The back of a small robot hand lies open, with straps running through its finger roots, and needs a cover that children can touch. Take the hand servo's shaft as datum: x toward the fingers, y toward the palm, z toward the thumb from the servo's mid-height. The finger roots' backs lie at y = -19.5. The knuckle pivots are at x = 50, 58, 53 and 44, for z = 12, 2.5, -7 and -16.5. A bar swinging with the straps comes as far as x = 13. The palm offers a face at z = -22 with M2 threads at x = 25.5 and 35, y = -15.5. The thumb pivots at x = 40, y = 8, z = 29; its root lies in a plane folded 55 degrees from the hand's back toward the palm, splayed 32 degrees from the fingers, and should be covered at the rear too. Loads are knocks and handling, indoors. Sizes are in mm; 500 a year.

One folded sheet can cover both the flat back and the slanted thumb: 1.5 mm aluminium 5052-H32, laser-cut and bent three times. It lies 0.3 mm above the finger roots. The wrist edge stands at x = 16.5, about 3.5 mm clear of the swinging bar, and the front edge comes to a point over the middle finger, as the knuckles do.

On the little finger's side a skirt turns down onto the palm's face, where two M2 screws hold the whole plate. They enter from the side, so the back stays free of heads and the cover comes off without disturbing a strap.

On the other side an arm 12 mm wide bends down by 55 degrees, parallel to the thumb's plane, and runs out over the rear of its root. It stops 8 mm short of the thumb's pivot, and a folded rim stiffens it. Holes in the bends ease the folding. The two screw holes lie close to the skirt's bend, so they are drilled after it.

Children's hands will meet the plate's outline. Left as cut, its outer corners would have no radius at all and its edges would be sharp, so the free corners of the plate, skirt, arm and rim are rounded to a radius of 2 mm in the flat pattern. All cut edges are deburred and rounded by about 0.3 mm on both faces: those of the two screw holes after drilling, the rest before bending.

The model, in CadQuery:

```python
"""Back plate. The cover on the back of the hand, with the arm that reaches over the root of the thumb."""

from math import cos, radians, sin, tan
import cadquery as cq

SHEET, K_FACTOR = 1.5, 0.38  # every inside radius is one thickness
M2_CLEAR = 2.2
BEND_HOLE = 1.8
NARROW_EAR = 2.5  # ear radius of the finger roots
KNUCKLE_Y = -17
BACK_GAP = 0.3  # over the finger roots
BACK_Y = KNUCKLE_Y - NARROW_EAR - BACK_GAP - SHEET
BACK_LOW, BACK_HIGH = -23.5, 22.5
SKIRT_ROOT = (20, 40.5)
SKIRT_TAPER = 2
SKIRT_LEG = 6
SKIRT_X = (SKIRT_ROOT[0] + SKIRT_TAPER, SKIRT_ROOT[1] - SKIRT_TAPER)
SKIRT_HOLES, SKIRT_HOLE_Y = (25.5, 35), -15.5
SKIRT_BEND_HOLES = (25, 30, 35)
BACK_HEEL = [(19, 17), (16.5, 15), (16.5, -16.5)]
BACK_KNUCKLES = [(46.5, -15), (53, 3), (43, 18)]
THUMB_ARM_X, THUMB_BEND, THUMB_SPREAD = (19, 31), 55, 32
THUMB_PIVOT = (40, 13, 25)  # on the thumb arm: along the hand, behind its face, from its bend; the thumb closes over the index finger
THUMB_PLATE_END, THUMB_PLATE_EDGE, THUMB_FOLD, THUMB_BEND_HOLES = -8, -7, 1, (-19.5, -13)
THUMB_RIM = 5
CORNER_R = 2  # of every free corner, for children's hands; all cut edges are also rounded by about 0.3 on both faces, and drawn sharp


def flange_section(origin, outward, inward, leg, angle=90, t=SHEET):
    """A bend and its leg. origin: where the bend begins on the inner face; outward: the way the plate runs on; inward: the side it bends to."""
    turn = radians(angle)

    def on_bend(r, a):
        return r * sin(a), t - r * cos(a)

    plane = cq.Plane(origin, outward, cq.Vector(outward).cross(cq.Vector(inward)))
    section = cq.Workplane(plane).moveTo(0, -t).threePointArc(on_bend(2 * t, turn / 2), on_bend(2 * t, turn))
    x, y = on_bend(t, turn)
    if leg:
        run = (leg * cos(turn), leg * sin(turn))
        section = section.line(*run).lineTo(x + run[0], y + run[1])
    return section.lineTo(x, y).threePointArc(on_bend(t, turn / 2), (0, 0)).close()


def bend_hole(origin, outward, inward, angle=90):
    """A hole in the middle of a bend, which eases it and gapes as it is folded; the words are those of flange_section."""
    outward, inward = cq.Vector(outward), cq.Vector(inward)
    way = outward * sin(radians(angle / 2)) - inward * cos(radians(angle / 2))
    middle = cq.Plane(cq.Vector(origin) + inward * SHEET, outward.cross(inward), way)
    gape = tan(BEND_HOLE / 2 / (SHEET * (1 + K_FACTOR)))
    sections = []
    for r in (0.6 * SHEET, 2.1 * SHEET):
        circle = cq.Wire.makeCircle(BEND_HOLE / 2, cq.Vector(0, 0, r), cq.Vector(0, 0, 1))
        stretch = cq.Matrix([[1, 0, 0, 0], [0, r * gape / (BEND_HOLE / 2), 0, 0], [0, 0, 1, 0]])
        sections.append(circle.transformGeometry(stretch))
    return cq.Solid.makeLoft(sections).moved(middle.location)


THUMB_ARM = cq.Location((0, BACK_Y + 2 * SHEET, BACK_HIGH), (1, 0, 0), -THUMB_BEND) * cq.Location((0, -2 * SHEET, 0))
THUMB_ON_ARM = cq.Location(THUMB_PIVOT, (0, 1, 0), -THUMB_SPREAD)


def on_arm(x, w):
    """Where a place along and across the thumb lies on the thumb arm."""
    spread = radians(THUMB_SPREAD)
    return THUMB_PIVOT[0] + x * cos(spread) - w * sin(spread), THUMB_PIVOT[2] + x * sin(spread) + w * cos(spread)


def reaches(edge, w):
    """How far along the thumb a line w beside it meets an edge of the arm."""
    spread = radians(THUMB_SPREAD)
    return (edge - THUMB_PIVOT[0] + w * sin(spread)) / cos(spread)


def arm_view(depth):
    """A plane that far behind the face of the thumb arm; it faces outward."""
    return cq.Plane(THUMB_ARM * cq.Location((0, depth, 0), (1, 0, 0), 90))


def skirt_bend(inside, low):
    """The lower bend of the back plate, which narrows so that the slanted corners of the plate run on round it."""
    start, end = SKIRT_ROOT
    sections = []
    for share in (0, 0.25, 0.5, 0.75, 1):
        plane = cq.Plane(cq.Location(((start + end) / 2, inside + SHEET, low), (1, 0, 0), 90 * share))
        sections.append(
            cq.Workplane(plane)
            .moveTo(0, -1.5 * SHEET)
            .rect(end - start - 2 * SKIRT_TAPER * share, 2 * SHEET)
            .val()
        )
    bend = cq.Workplane(obj=cq.Solid.makeLoft(sections))
    return bend.intersect(flange_section((start - 1, inside, low), (0, 0, -1), (0, 1, 0), 0).extrude(end - start + 2))


def spot(frame, point=(0, 0, 0)):
    return cq.Vector((frame * cq.Location(point)).toTuple()[0])


def direction(frame, way=(0, 0, 1)):
    return spot(frame, way) - spot(frame)


inside, low = BACK_Y + SHEET, BACK_LOW + 2 * SHEET
rear, front = THUMB_ARM_X
thumb, rim_start = THUMB_ARM * THUMB_ON_ARM, reaches(rear, THUMB_FOLD)
behind, across = (direction(thumb, axis) for axis in ((0, 1, 0), (0, 0, 1)))


def on_fold(x):
    return spot(thumb, (x, SHEET - THUMB_PIVOT[1], THUMB_FOLD))


plate = (
    cq.Workplane("XZ", origin=(0, inside, 0))
    .polyline([(rear, BACK_HIGH), *BACK_HEEL, (SKIRT_ROOT[0], low), (SKIRT_ROOT[1], low), *BACK_KNUCKLES, (front, BACK_HIGH)])
    .close()
    .extrude(SHEET)
    .edges("|Y")
    .filter(lambda e: e.Center().x < rear - 1 or e.Center().x > SKIRT_ROOT[1] + 1)
    .fillet(CORNER_R)
)
skirt = (
    cq.Workplane("XY")
    .box(SKIRT_X[1] - SKIRT_X[0], SKIRT_LEG, SHEET, centered=False)
    .edges("|Z and >Y")
    .fillet(CORNER_R)
    .translate((SKIRT_X[0], inside + SHEET, BACK_LOW))
)
thumb_bend = flange_section((rear, inside, BACK_HIGH), (0, 0, 1), (0, 1, 0), 0, THUMB_BEND).extrude(rear - front)
arm = (
    cq.Workplane(arm_view(SHEET))
    .polyline([
        (rear, 0), (front, 0), on_arm(reaches(front, THUMB_PLATE_EDGE), THUMB_PLATE_EDGE), on_arm(THUMB_PLATE_END, THUMB_PLATE_EDGE),
        on_arm(THUMB_PLATE_END, THUMB_FOLD), on_arm(rim_start, THUMB_FOLD),
    ])
    .close()
    .extrude(SHEET)
    .edges(">X")
    .fillet(CORNER_R)
)
rim = (
    flange_section(on_fold(rim_start), across, behind, THUMB_RIM)
    .extrude(rim_start - THUMB_PLATE_END)
    .faces(cq.selectors.DirectionMinMaxSelector(behind))
    .edges(cq.selectors.ParallelDirSelector(across))
    .fillet(CORNER_R)  # the two corners of the rim
)

back = plate.union(skirt_bend(inside, low)).union(skirt).union(thumb_bend).union(arm).union(rim)
for x in SKIRT_BEND_HOLES:
    back = back.cut(bend_hole((x, inside, low), (0, 0, -1), (0, 1, 0)))
for x in THUMB_BEND_HOLES:
    back = back.cut(bend_hole(on_fold(x), across, behind))
back = back.cut(bend_hole(((rear + front) / 2, inside, BACK_HIGH), (0, 0, 1), (0, 1, 0), THUMB_BEND))
back = back.cut(
    cq.Workplane("XY", origin=(0, 0, BACK_LOW))
    .pushPoints([(x, SKIRT_HOLE_Y) for x in SKIRT_HOLES])
    .circle(M2_CLEAR / 2)
    .extrude(SHEET)
)

result = back
```
